- A robot's shoulder cable flexes behind a window in a flat bracket. This part covers the window from outside, against stones, branches and fingers.
- Datum: the shoulder axis; x across, z up.
- Window corners, rounded to 8 mm: (-16, -112), (16, -112), (31, -94), (31, -44), (-31, -44).
- Above it a round cap, 89 mm across and centred on the axis, stands on the same face.
- Below it are two screw counterbores, 13.5 mm across, at (-10, -125) and (10, -125); they must stay free.
- The bracket's edges are at x = -45 and 45.
- The cable has its own sealed jacket, so rain may get in.
- One for each robot, 30 a year.

It only has to stop knocks, so a flat plate of 1.5 mm 5052 is enough, laser-cut and painted. I bond it on: threads round the window would weaken a bracket that carries the arm.

The outline follows the window with a margin for the glue, 8 mm at the upright side and 5 mm at the bottom. It ends at z = -117, because the counterbores begin at about -118. The sides stop at x = 39, 6 mm inside the bracket's edge, so a branch doesn't catch there.

At the top the cap leaves little room. The guard stops at z = -45, half a millimetre under it. Beside the cap this leaves a slit of up to 1 mm at the window's upper edge. A finger or a stone doesn't pass it, and water is allowed. Corners are rounded to 4 mm.

The model, in CadQuery:

```python
"""Cable guard."""

import cadquery as cq

SHOULDER_Z = 433
YOKE_Z = 299


def make_cable_guard():
    """Covers the bracket's window. Drawn flat, with the shoulder axis at the origin: y here is the brief's z, and z = 0 is the glued face."""
    foot = YOKE_Z - SHOULDER_Z
    return (
        cq.Workplane("XY")
        .polyline([(-20, foot + 17), (20, foot + 17), (39, foot + 38), (39, -45), (-39, -45), (-39, foot + 38)])
        .close()
        .extrude(1.5)
        .edges("|Z")
        .fillet(4)
    )


result = make_cable_guard()
```
